A trigger spool switches the air of a stud gun inside this liner. All positions are from its front face.

The liner fits a 15 mm reamed seat in an aluminium casting. Only 0.9 mm of metal separates that seat from the cylinder, so the fit must not strain it. The casting starts at 4.5 mm. Supply, at 7.6 bar, reaches the seat from below at 16.5 to 21.5 mm; the cylinder's port opens above at 25 to 28.4 mm; exhaust leaves behind 35.5 mm.

The spool is 9.9 mm thick, with O-rings of 1.5 mm cord in 7.4 mm grooves at 7.5 and 22.2 mm, and moves 7 mm rearwards. At rest the cylinder must breathe past its rear end; pulled, it must fill from between the O-rings. A 3 mm dowel crosses at 2.7 mm as the spool's stop and has to be removable.

Supply should be throttled to about 5 mm², exhaust should have at least 25 mm². The O-rings should last millions of strokes. 1,000 a year.

O-rings want a smooth, rustproof bore, so the sleeve is C360 brass, turned, cross drilled and reamed to 10 mm after drilling. The spool's rings then have 1.3 mm of room for 1.5 mm of cord.

The outside is 14.95 mm and is bonded, which seals the ports from each other and leaves the thin wall unstressed. The bond is 3.2 mm long between supply and cylinder gallery.

One 2.5 mm hole at 19 mm is the throttle, 4.9 mm². It goes through both walls, so it meets the supply whichever way up the sleeve is.

Two rows of eight 1.5 mm holes serve the cylinder, 28 mm² in all. They lie between 24.8 and 27.6 mm, and the rear O-ring goes from one side of them to the other. An undercut of 10.6 mm keeps their edges off the rubber. Outside, a groove gathers them into one gallery.

At the front the bore opens to 10.5 mm, so the O-rings pass the dowel holes unsqueezed. A shallow groove there takes a rubber ring that covers the dowel's ends.

The part in FreeCAD (millimetres):

```python
"""Valve sleeve."""

import FreeCAD as App
import Part
from FreeCAD import Vector

EDGE = 0.5
SLEEVE_D = 14.95
SLEEVE_L = 35.5
SLEEVE_LEAD_X = 34
SLEEVE_BORE = 10
GALLERY_D, GALLERY = 12.5, (24.7, 31)
JET_D, JET_XS, JETS = 1.5, (25.6, 26.8), 8  # two staggered rows of cylinder ports, set forward to leave room for the spring that returns the spool
UNDERCUT_D, UNDERCUT, UNDERCUT_RAMP = 10.6, (24.7, 27.7), 0.7  # keeps the edges of the jets off the O-ring
SUPPLY_PORT_X, SUPPLY_PORT_D = 19, 2.5  # holds the gun's piston and its push rod to about 2 m/s; through both walls, so it is open whenever the dowel lies level
ENTRY_D, ENTRY = 10.5, (4.6, 5.6)  # the O-rings pass the dowel holes unsqueezed
DOWEL_X, DOWEL_HOLE, KEEPER_RING = 2.7, 3.1, (13.5, 1.5)

half_section = [
    # outside, from the dowel end
    (0, SLEEVE_D / 2 - EDGE),
    (EDGE, SLEEVE_D / 2),
    (DOWEL_X - KEEPER_RING[1] / 2, SLEEVE_D / 2),
    (DOWEL_X - KEEPER_RING[1] / 2, KEEPER_RING[0] / 2),
    (DOWEL_X + KEEPER_RING[1] / 2, KEEPER_RING[0] / 2),
    (DOWEL_X + KEEPER_RING[1] / 2, SLEEVE_D / 2),
    (GALLERY[0], SLEEVE_D / 2),
    (GALLERY[0], GALLERY_D / 2),
    (GALLERY[1], GALLERY_D / 2),
    (GALLERY[1], SLEEVE_D / 2),
    (SLEEVE_LEAD_X, SLEEVE_D / 2),
    (SLEEVE_L, SLEEVE_D / 2 - EDGE),
    # bore, back to the dowel end
    (SLEEVE_L, SLEEVE_BORE / 2 + EDGE),
    (SLEEVE_L - EDGE, SLEEVE_BORE / 2),
    (UNDERCUT[1] + UNDERCUT_RAMP, SLEEVE_BORE / 2),
    (UNDERCUT[1], UNDERCUT_D / 2),
    (UNDERCUT[0], UNDERCUT_D / 2),
    (UNDERCUT[0] - UNDERCUT_RAMP, SLEEVE_BORE / 2),
    (ENTRY[1], SLEEVE_BORE / 2),
    (ENTRY[0], ENTRY_D / 2),
    (0, ENTRY_D / 2),
]

outline = Part.makePolygon([Vector(x, r, 0) for x, r in half_section + half_section[:1]])
sleeve = Part.Face(outline).revolve(Vector(0, 0, 0), Vector(1, 0, 0), 360)

dowel_hole = Part.makeCylinder(DOWEL_HOLE / 2, 2 * SLEEVE_D, Vector(DOWEL_X, -SLEEVE_D, 0), Vector(0, 1, 0))
supply_port = Part.makeCylinder(SUPPLY_PORT_D / 2, 2 * SLEEVE_D, Vector(SUPPLY_PORT_X, 0, -SLEEVE_D))
sleeve = sleeve.cut(dowel_hole).cut(supply_port)

for row, x in enumerate(JET_XS):
    jet = Part.makeCylinder(JET_D / 2, SLEEVE_D, Vector(x, 0, 0))
    for k in range(JETS):
        sleeve = sleeve.cut(jet.rotated(Vector(0, 0, 0), Vector(1, 0, 0), (k + row / 2) * 360 / JETS))

result = sleeve
Part.show(result)
```
